- Front face of an instrument's control panel: it hides the fixings and holds the display's clear window in place.
- Datum: middle of the panel recess's lower edge, u across, v up, in mm.
- Recess: 150 wide, 63.5 high, lower corners of radius 6, open at the top.
- Four flush screw heads at u −68 and 52, v 16 and 55 must be covered.
- Display centred at (−22, 33), with a bezel of 71.3 × 24.3 whose edge should not show. In front of it a clear window, 78 × 31, lies loose in a rebate, flush with the panel.
- Encoder shaft, 6 across, at (35, 33), through an 8 hole in the panel. Its knob, 27 across, stands 1.5 above the panel and is pressed in by 0.5.
- Wiped with water and 70% ethanol.
- 2,000 a year.

A flat sheet does the whole job. I die-cut it from 0.5 mm black PET, which stands up to wiping with ethanol, and fix it with adhesive on its back.

The outline is 149.4 × 63.2 mm, which leaves 0.3 mm at the sides and bottom of the recess, with the same 6 mm lower corners. The four screw heads disappear under it.

The display opening is 68 × 18 mm. It covers the edge of the bezel, and laps the clear window by 5 mm at the sides and 6.5 mm above and below. The adhesive on that lap holds the window in its rebate, with no other fixing.

The knob's opening is 10 mm, wider than the panel's hole and hidden by the knob. Thickness matters here: of the knob's 1.5 mm gap, 0.5 mm goes to the sheet and 0.5 mm to the push, which leaves 0.5 mm free.

The model, in FreeCAD:

```python
"""Overlay."""

import FreeCAD as App
import Part
from FreeCAD import Vector

PANEL_W = 150
PANEL_L = 63.5
PANEL_R = 6
LCD_AT, KNOB_AT, OVERLAY_T = (-22, 33), (35, 33), 0.5
VIEW = (68, 18)


def upright_edges(shape):
    return [e for e in shape.Edges if abs(e.Vertexes[0].Z - e.Vertexes[-1].Z) > OVERLAY_T / 2]


overlay = Part.makeBox(PANEL_W - 0.6, PANEL_L - 0.3, OVERLAY_T, Vector(-(PANEL_W - 0.6) / 2, 0.3, 0))
overlay = overlay.makeFillet(
    PANEL_R, [e for e in upright_edges(overlay) if e.CenterOfMass.y < PANEL_L / 2]
)

window = Part.makeBox(
    VIEW[0], VIEW[1], OVERLAY_T, Vector(LCD_AT[0] - VIEW[0] / 2, LCD_AT[1] - VIEW[1] / 2, 0)
)
window = window.makeFillet(0.5, upright_edges(window))
knob_hole = Part.makeCylinder(5, OVERLAY_T, Vector(*KNOB_AT, 0))

result = overlay.cut(window).cut(knob_hole)
Part.show(result)
```
